A mecanum wheel's inner half takes the drive from a flange and supports one end of each roller pin. Measure from the wheel's axis and this half's flange face.

- The flange has a 14 mm hub and three studs, 9 mm wide and 4 mm high, 21.5 mm from the axis. M3 bolts run through them.
- The outer half meets this one 18 mm from the flange face. Its three pegs, 6.2 mm wide and 5 mm long, are in line with the studs.
- Eight rollers, 38 mm long and, with their sleeves, 17.6 mm thick in the middle and 12.6 mm at the ends, have their middles 20.5 mm from the flange face and 37 mm from the axis, at 45°. Seen from the flange, their near ends lean clockwise; the first is 6° clockwise of the first stud.
- Their 2.5 mm pins come from the other side, must stop 21.4 mm past the rollers' middles, and must come out again for repair.
- Loads: 7.4 N on a roller's end, 0.31 N m from the motor when it stalls on a full pack.
- Yearly need: 40.

The pins are gripped at their other ends, so here they only need support and a stop. Each lug has a blind seat, 2.8 mm wide and 2 mm deep, with a 0.8 mm floor. A 1.6 mm hole through the floor admits a punch that drives the pin out; it is drilled in a jig. The lug leaves the roller 0.4 mm of end play.

The motor's 0.31 N m puts 0.31 / 0.0215 / 3 = 4.8 N on each stud if they share it evenly. The stud sockets are exactly 4 mm deep, so the studs bottom and the bolts clamp through solid columns. Sockets for studs and pegs have 0.4 mm of play a side, because the hub, in a 14.4 mm bore, does the centring.

Between the columns the drum is hollow, behind a 2 mm web. Saw-tooth walls of 1.6 mm carry the lugs past the rollers. It is PETG, printed solid with the flat flange face on the bed.

The model, in CadQuery:

```python
"""Wheel back B."""

import math
import cadquery as cq

FIT = 0.2  # play a side between printed pieces
LEAD_IN = 0.4
M3_CLEAR = 3.4
ROLLERS = 8
ROLLER_ANGLE, ROLLER_PHASE = 45, -6  # to the axis; from the first bolt
ROLLER_CIRCLE = 37  # from the wheel's axis
ROLLER_L = 38
ROLLER_D = 16
SLEEVE_T = 0.8
PIN_CHAMFER = 0.3
PIN_SEAT = 2.8
PUNCH_HOLE = 1.6
PIN_FLOOR = 0.8
AXLE_Z = ROLLER_CIRCLE + ROLLER_D / 2 + SLEEVE_T
WHEEL_W = 41
RIM_R, DRUM_R = 38.5, 27
TOOTH_WALL, TOOTH_ROUND = 1.6, 1.5
TOOTH_END = 20.6  # end wall, along the roller from its middle
TOOTH_SIDE = (7, 10)  # side wall from the roller's axis, at the end wall and at the middle
TOOTH_TIP = 6  # from the wheel's middle plane
NOTCH_R = (28.5, 32)  # floor of the outer notches, at the face and in the middle
LUG_D, ROLLER_END_PLAY = 6, 0.4
LUG_L = TOOTH_END + TOOTH_WALL - ROLLER_L / 2 - ROLLER_END_PLAY
WHEEL_WEB, DRUM_WALL = 2, 2
BACK_H, PEG_D, PEG_H = 18, 6.2, 5
BOLT_CIRCLE = 21.5
COLUMN_D = 12
PATTERN_FIT = 0.4  # play a side of the three pegs and the three studs; the hub centres the wheel
HUB_D = 14
STUD_D = 9
STUD_H = 4

SLANT = math.radians(ROLLER_ANGLE)
ROLLER_DIR = (0, math.cos(SLANT), math.sin(SLANT))  # along roller 0


def about_z(angle):
    return cq.Location((0, 0, 0), (0, 0, 1), angle)


def turned(profile):
    """A solid of revolution about z from (radius, z) corners."""
    return cq.Workplane("XZ").polyline(profile).close().revolve(360, (0, 0, 0), (0, 1, 0))


def bore(d, depth, lead=LEAD_IN):
    """What a hole takes away below z = 0, with its lead-in."""
    return turned([(0, 0), (d / 2 + lead, 0), (d / 2, -lead), (d / 2, -depth), (0, -depth)])


def drill(body, places, d, depth, lead=LEAD_IN):
    tool = bore(d, depth, lead).val()
    for place in places:
        body = body.cut(tool.moved(place))
    return body


def roller_place(k, phase=0):
    """Roller k of a wheel about z: z along the roller, x away from the wheel's axis."""
    plane = cq.Plane(origin=(ROLLER_CIRCLE, 0, 0), xDir=(1, 0, 0), normal=ROLLER_DIR)
    return about_z(phase + k * 360 / ROLLERS) * cq.Location(plane)


def lug_places(phase=0):
    return [roller_place(k, phase) * cq.Location((0, 0, TOOTH_END + TOOTH_WALL)) for k in range(ROLLERS)]


def over_roller(outline, start):
    """A prism that rises outward from radius start; its outline lies along and across roller 0."""
    plane = cq.Plane(origin=(start, 0, 0), xDir=ROLLER_DIR, normal=(1, 0, 0))
    return cq.Workplane(plane).polyline(outline).close().extrude(AXLE_Z + 5 - start)


def toothed_plate():
    """The saw-tooth rim that both halves share; its flat face lies at z = WHEEL_W / 2."""
    face, (near, far) = WHEEL_W / 2, TOOTH_SIDE
    back, reach, lug = TOOTH_END + TOOTH_WALL, 2 * near + 2, LUG_D / 2

    def side(u, out=0.0):
        return (u, far + (near - far) * u / TOOTH_END + out)

    pocket = (
        over_roller([(TOOTH_END, -reach), side(TOOTH_END), side(-near), (-near, -reach)], DRUM_R)
        .edges(">Z")
        .fillet(TOOTH_ROUND)
    )
    behind_end = over_roller(
        [(back, -face), (WHEEL_W, -face), (WHEEL_W, face), (back, face)], DRUM_R / 2
    ).rotate((0, 0, 0), (0, 0, 1), -360 / ROLLERS)
    notch = (
        over_roller(
            [side(-near, TOOTH_WALL), side(back, TOOTH_WALL), (back, WHEEL_W), (-near, WHEEL_W)], DRUM_R / 2
        )
        .intersect(behind_end)
        .cut(turned([(0, 0), (NOTCH_R[1], 0), (NOTCH_R[0], face), (NOTCH_R[0], WHEEL_W), (0, WHEEL_W)]))
    )

    plate = cq.Workplane("XY", origin=(0, 0, TOOTH_TIP)).circle(RIM_R).extrude(face - TOOTH_TIP)
    for k in range(ROLLERS):
        turn = about_z(k * 360 / ROLLERS)
        plate = plate.cut(pocket.val().moved(turn)).cut(notch.val().moved(turn))
    plate = (
        plate.edges("%LINE")
        .filter(
            lambda e: e.Center().z < TOOTH_TIP + 4
            and math.hypot(e.Center().x, e.Center().y) > DRUM_R + 4
            and e.Length() > 5
        )
        .sort(lambda e: e.Center().z)[:ROLLERS]
        .fillet(TOOTH_ROUND)
    )

    # the end walls rise to the lugs
    end_wall = (
        cq.Workplane("XY")
        .polyline([
            (-2 * lug, -near + 1),
            (-0.8, -near + 1),
            (lug - 0.4, -1.4),
            (lug / 2, lug - 0.4),
            (-2 * lug, near + 1),
        ])
        .close()
        .extrude(-TOOTH_WALL)
    )
    stub = cq.Workplane("XY").circle(lug).extrude(-LUG_L)
    for place in lug_places():
        plate = plate.union(end_wall.val().moved(place))
    for place in lug_places():
        plate = plate.union(stub.val().moved(place))
    return plate


def wheel_half(joint, phase):
    """The rim on a hollow drum that ends at z = joint, with the hub's tube and three columns inside."""
    face = WHEEL_W / 2
    depth = face - WHEEL_WEB - joint
    base = cq.Workplane("XY", origin=(0, 0, joint))
    column = (
        base.center(BOLT_CIRCLE, 0)
        .circle(COLUMN_D / 2)
        .extrude(depth)
        .union(
            cq.Workplane("XY", origin=(0, 0, joint))
            .box(BOLT_CIRCLE, TOOTH_WALL, depth, centered=(False, True, False))
        )
    )
    hollow = (
        cq.Workplane("XY", origin=(0, 0, joint))
        .circle(DRUM_R - DRUM_WALL)
        .circle(HUB_D / 2 + DRUM_WALL)
        .extrude(depth)
    )
    for k in range(3):
        hollow = hollow.cut(column.rotate((0, 0, 0), (0, 0, 1), 120 * k))

    drum = cq.Workplane("XY", origin=(0, 0, joint)).circle(DRUM_R - FIT).extrude(face - joint)
    half = toothed_plate().rotate((0, 0, 0), (0, 0, 1), phase).union(drum).cut(hollow)
    return drill(half, [cq.Location((0, 0, face))], HUB_D + 2 * FIT, WHEEL_W, 0.8)


def bolt_places(z):
    return [about_z(120 * k) * cq.Location((BOLT_CIRCLE, 0, z)) for k in range(3)]


WHEEL_JOINT = WHEEL_W / 2 - BACK_H


def make_wheel_back_a():
    back = wheel_half(WHEEL_JOINT, -ROLLER_PHASE)
    lugs = lug_places(-ROLLER_PHASE)
    flip = cq.Location((0, 0, 0), (1, 0, 0), 180)
    pin_places = [lug * cq.Location((0, 0, -LUG_L)) * flip for lug in lugs]
    back = drill(back, pin_places, PIN_SEAT, LUG_L - PIN_FLOOR, PIN_CHAMFER)
    punch = cq.Workplane("XY").circle(PUNCH_HOLE / 2).extrude(-LUG_L)
    for lug in lugs:  # a punch drives the pin out again
        back = back.cut(punch.val().moved(lug))
    back = drill(back, bolt_places(WHEEL_W / 2), STUD_D + 2 * PATTERN_FIT, STUD_H)  # the studs bottom, so the bolts clamp through solid plastic
    back = drill(back, [p * flip for p in bolt_places(WHEEL_JOINT)], PEG_D + 2 * PATTERN_FIT, PEG_H + 2 * FIT)
    return drill(back, bolt_places(WHEEL_W / 2), M3_CLEAR, WHEEL_W)


result = make_wheel_back_a().mirror("XZ")
```
